A robotic mower runs into trees and walls at 0.4 m/s. This part closes the front of its shell and takes the knocks. Measure x forward from the rear axle, y from the middle plane, z from the lawn.

- Fills an opening in the shell's nose: 254 mm wide at its foot, z 44, 184 mm at z 96, closed at z 99. The nose is curved and reaches x 406.
- The chassis offers four pads with 3.1 mm pilot holes, open downward: y ±50, at x 333 (face z 88.9) and x 303 (face z 88.7).
- Two chassis lugs, 25 mm wide, face forward at x 295, y ±50, z 83 to 90.
- A caster swivels below: it sweeps 47 mm round x 330, up to z 66 outside a radius of 37 mm.
- Load: 130 N rearward.
- Outdoors, sun and frost.
- Yearly need: 100,000.

The blow has to reach the chassis without loading the shell or shearing screws. So two channel-shaped arms run back from the panel and end at x 295, flat against the lugs; each passes on 65 N of a blow in the middle. A tree that strikes at y 100 puts about 195 N on the near arm: 3 MPa on the 70 mm² that meet the lug, which polypropylene bears easily. It also pulls the far arm forward with 65 N, which that arm's two steel screws hold with ease. Otherwise the two screws per arm only hold the part up.

Polypropylene gives under a knock and springs back. The plain homopolymer turns brittle near 0 °C and cracks in the sun, so order an impact copolymer, black and UV-stabilised. It is injection moulded along the mower's length, so the arms narrow toward their ends by 0.5° a side, and their walls thicken from 2.4 mm at the end to about 4 mm at the panel. A slide with four pins cores the screw holes from below.

The arms stay at z 69 or higher back from x 360, which clears the caster's 66. Ahead of that they deepen into gussets.

The panel is 3 mm thick, with a raised frame round four bays and three hollow ribs that grow toward the lawn. Its edge leaves a few tenths of a millimetre to the shell.

The part in CadQuery (millimetres):

```python
"""Bumper."""

import math
import cadquery as cq

WALL = 3
BOSS = 8
CLEAR = 4.5
SHELL_FOOT = 44
SHELL_ROOT = 60
SHELL_PLAN = [(60, 176), (120, 176), (180, 176), (240, 175), (290, 172), (325, 164), (360, 146), (382, 125), (395, 96), (403, 52), (406, 0)]
SKIRT_ROWS = [(176.5, 407.5, 30, 30), (170, 406, 123, 114)]  # half width, nose, height at the root, height at the nose
NOTCH = [(131, 38, 0), (92, 96, 22), (0, 99, 400)]  # half of the bumper's notch, in y and z
BUMPER_BORDER, BUMPER_RIB_PITCH, BUMPER_RIB_TOP, BUMPER_FOOT = 4.5, 51, 84, 50
PANEL_ROWS = [(158, 393, 30, 30), (166, 401, 123, 114)]
BUMPER_STEP, BUMPER_FRAME, PILASTER = 1.2, 13, 17  # the frame round the four bays, and its uprights under the ribs
BUMPER_Y, BUMPER_SCREWS_X = 50, (333, 303)
BUMPER_SCREWS = [(x, BUMPER_Y) for x in BUMPER_SCREWS_X]
ARM_W, ARM_Z, ARM_SEAT, ARM_END, ARM_KNEE, ARM_WALL = 25, (70, 89.5), 86.2, 295, 360, 2.4  # the bumper's two arms
FLOOR_Z = 90


def tan(degrees):
    return math.tan(math.radians(degrees))


def rect(x0, x1, y0, y1, r=0):
    return [(x0, y0, r), (x1, y0, r), (x1, y1, r), (x0, y1, r)]


def pairs(places):
    return [(x, side * y) for x, y in places for side in (-1, 1)]


def rising(z, x0=300, x1=430):
    """All that lies over a face which passes the nose at z and is drafted toward it."""
    return prism(RIGHT, [(x0, z + (x0 - 400) * tan(1), 0), (x1, z + (x1 - 400) * tan(1), 0), (x1, 120, 0), (x0, 120, 0)], -200, 200, 0)


def outline(corners, grow=0.0, z=0.0):
    """A polygon of corners (x, y, radius), anticlockwise, offset outward by grow."""
    points, bends, edges = [cq.Vector(x, y, z) for x, y, _ in corners], [], []
    for k, point in enumerate(points):
        a, b = (point - points[k - 1]).normalized(), (points[(k + 1) % len(points)] - point).normalized()
        turn = math.atan2(a.cross(b).z, a.dot(b))
        corner = point + cq.Vector(a.y + b.y, -a.x - b.x, 0) * (grow / (1 + a.dot(b)))
        radius = corners[k][2] and max(corners[k][2] + grow * math.copysign(1, turn), 0.3)
        reach = radius * math.tan(abs(turn) / 2)
        bends.append((corner - a * reach, a, corner + b * reach))
    for (start, way, end), (following, _, _) in zip(bends, bends[1:] + bends[:1]):
        if (end - start).Length > 1e-6:
            edges.append(cq.Edge.makeTangentArc(start, way, end))
        if (following - end).Length > 1e-6:
            edges.append(cq.Edge.makeLine(end, following))
    return cq.Wire.assembleEdges(edges)


def prism(plane, corners, z0, z1, draft, grow=0.0):
    """The outline at z0 over the plane, drawn to z1 and narrowing by the draft."""
    solid = cq.Solid.makeLoft([outline(corners, grow, z0), outline(corners, grow - abs(z1 - z0) * tan(draft), z1)], True)
    return cq.Workplane(obj=solid.moved(cq.Location(cq.Plane.named(plane))))


def post(x, y, d, z0, z1, draft=0.5):
    """A round post or core pin of diameter d at z0, narrowing toward z1."""
    height = z1 - z0
    return cq.Workplane(obj=cq.Solid.makeCone(d / 2, d / 2 - height * tan(draft), height, cq.Vector(x, y, z0)))


RIGHT = "XZ"  # sketches in x and z, drawn out to the mower's right
FRONT = "YZ"  # sketches in y and z, drawn out forward


def shell_section(row, inset):
    half, nose, root_z, nose_z = row
    along = [((x - SHELL_ROOT) / (SHELL_PLAN[-1][0] - SHELL_ROOT), y / SHELL_PLAN[0][1]) for x, y in SHELL_PLAN]
    along += [(u, -v) for u, v in along[-2::-1]]
    points = [cq.Vector(SHELL_ROOT + u * (nose - inset - SHELL_ROOT), v * (half - inset), root_z + u * (nose_z - root_z)) for u, v in along]
    steps = [math.dist(a, b) for a, b in zip(SHELL_PLAN, SHELL_PLAN[1:])]
    steps += steps[::-1]
    curve = cq.Edge.makeSpline(points, parameters=[sum(steps[:k]) for k in range(len(points))])
    return cq.Wire.assembleEdges([curve, cq.Edge.makeLine(points[-1], points[0])])


def skirt_body(inset):
    return cq.Workplane(obj=cq.Solid.makeLoft([shell_section(row, inset) for row in SKIRT_ROWS], True))


def notch(grow, draft):
    corners = [*NOTCH, *((-y, z, r) for y, z, r in NOTCH[-2::-1]), (-NOTCH[0][0], 0, 0), (NOTCH[0][0], 0, 0)]
    return prism(FRONT, corners, 350, 430, draft, grow)


def bumper_rib(y, inset):
    """A wedge-shaped rib that grows toward the lawn."""
    front = 406 - 3 * (y / BUMPER_RIB_PITCH) ** 2 - inset
    rows = [(BUMPER_FOOT - 4 - inset, 4.4, front - 3.8), (BUMPER_FOOT + 3, 4.4, front), (BUMPER_RIB_TOP - 5 * inset, 2.6 + inset / 3, front - 5)]
    plans = [[(385, y - w + inset - 1.6, 0), (x, y - w + inset + 0.6, 0), (x, y + w - inset - 0.6, 0), (385, y + w - inset + 1.6, 0)] for _, w, x in rows]
    return cq.Workplane(obj=cq.Solid.makeLoft([outline(plan, 0, row[0]) for plan, row in zip(plans, rows)], True))


def bumper_panel(inset):
    """The recessed panel, which tucks in toward the lawn."""
    return cq.Workplane(obj=cq.Solid.makeLoft([shell_section(row, inset) for row in PANEL_ROWS], True))


def bumper_bays():
    """Four round-cornered bays between the frame and its uprights."""
    (foot_y, foot_z, _), (knee_y, knee_z, knee_r), (_, top, _) = NOTCH
    near, far = PILASTER / 2, BUMPER_RIB_PITCH + PILASTER / 2
    inner = rect(near, BUMPER_RIB_PITCH - near, foot_z, top - BUMPER_FRAME, 8)
    outer = [(far, foot_z, 0), (foot_y - 1.2 * BUMPER_FRAME, foot_z, 0), (knee_y - 0.55 * BUMPER_FRAME, knee_z - BUMPER_FRAME, knee_r - 8), (far, top - BUMPER_FRAME - 1.5, 8)]
    bays = cq.Workplane()
    for bay in (inner, outer):
        for side in (-1, 1):
            bays.add(prism(FRONT, [(side * y, z, r) for y, z, r in bay[::side]], 350, 430, -0.6))
    return bays


def bumper_arm(y):
    """It narrows toward its end under the chassis, and deepens into a gusset at the panel."""
    low, high = ARM_Z
    under = [(ARM_END - 1, 0, 0), (402, 0, 0), (402, BUMPER_FOOT, 0), (ARM_KNEE, low - 0.7, 0), (ARM_END - 1, low, 0)]
    arm = prism(FRONT, rect(y - ARM_W / 2, y + ARM_W / 2, BUMPER_FOOT, high, 2), 400, ARM_END, 0.5)
    return arm.cut(prism(RIGHT, under, -100, 100, 0))


def bumper_holes():
    """Clearance holes with a flat seat for the screw's head."""
    holes = cq.Workplane()
    for x, y in pairs(BUMPER_SCREWS):
        holes.add(post(x, y, BOSS + 1, 20, ARM_SEAT).union(post(x, y, CLEAR, ARM_SEAT, FLOOR_Z + 1)))
    return holes


def make_bumper():
    ribs = [k * BUMPER_RIB_PITCH for k in (-1, 0, 1)]
    bumper = skirt_body(-0.6).cut(notch(-BUMPER_BORDER - 0.9, -0.6))

    front = bumper_panel(-BUMPER_STEP).cut(bumper_bays()).union(bumper_panel(0)).intersect(rising(BUMPER_FOOT))
    hollow = bumper_panel(WALL)
    for at in ribs:
        front.add(bumper_rib(at, 0).intersect(rising(BUMPER_FOOT - 2.5)))
        hollow.add(bumper_rib(at, 2.4))
    bumper = bumper.union(front).cut(hollow)
    bumper = bumper.intersect(notch(0.1, 0.6).intersect(rising(SHELL_FOOT + 1.4)))

    for y in (-BUMPER_Y, BUMPER_Y):  # channel-shaped arms reach back under the chassis
        half = ARM_W / 2 - (400 - ARM_END) * tan(0.5) - ARM_WALL
        channel = prism(FRONT, rect(y - half, y + half, 30, ARM_SEAT - 0.05, 1), ARM_END - 1, 400, 0.5)
        bumper = bumper.union(bumper_arm(y).cut(channel).intersect(bumper_panel(1)))
    return bumper.cut(bumper_holes())


result = make_bumper()
```
